- The wearer slides this with a fingertip to free the thumb of a prosthetic hand, then lets go.
- It sits on a steel lock pin, 4.1 mm in diameter, that slides 3 mm lengthwise inside the palm frame. The pin has a flat 1.5 mm from its axis, with an M2 thread square to it.
- Datum: that flat. The frame's outer face is 3.5 mm above it, and the way out is a slot 3.8 mm wide. The slot's end stops the travel.
- The palm cover's wall stands 4.4 mm to one side of the thread's axis.
- A spring pushes back with 4 to 9 N.
- Nothing may stand out of the pin's far side, which slides in a bore.
- Sweat, daily use. Fifty a year.

It is a small stepped round with a hole, so it is turned from bar in one setting. Free-cutting brass does that cleanly and stands sweat without plating.

The stem is 3.6 mm in diameter, which leaves 0.2 mm in the slot, and 3.6 mm long, so the head rides 0.1 mm above the frame and the screw clamps the button to the pin, not to the frame.

The head is 7.5 mm across. Its edge stays 0.65 mm from the cover's wall, and it still gives a fingertip enough to push against 9 N. It is 3.5 mm high for two reasons: the head of an M2 × 8 cap screw sinks flush in a seat 4 mm across and 2 deep, and the screw then reaches 2.9 mm into the pin. The pin is 3.55 mm thick there, so the point ends inside it and cannot scrape the bore.

The part in build123d (millimetres):

```python
"""Lock button. Its head is knurled, which is not drawn here. It stands out of the palm before the thumb's root, and is slid toward the fingers to free the swing."""

from build123d import *

CLEAR_M2 = 2.2
BUTTON_D = 7.5
BUTTON_H = 3.5
BUTTON_STEM = 3.6
BUTTON_SEAT = (4, 2)
BUTTON_L = 3.6


def turned(profile):
    """A half section of (radius, z) points, ready to revolve about Z."""
    with BuildSketch(Plane.XZ) as half:
        Polygon(*profile, align=None)
    return half.sketch


def button_profile():
    r, stem, (seat, deep), top = BUTTON_D / 2, BUTTON_STEM / 2, BUTTON_SEAT, BUTTON_L + BUTTON_H
    return [(CLEAR_M2 / 2, 0), (stem, 0), (stem, BUTTON_L), (r, BUTTON_L), (r, top - 0.3), (r - 0.3, top), (seat / 2, top), (seat / 2, top - deep),
            (CLEAR_M2 / 2, top - deep)]


with BuildPart() as button:
    revolve(turned(button_profile()), Axis.Z)

result = button.part
```
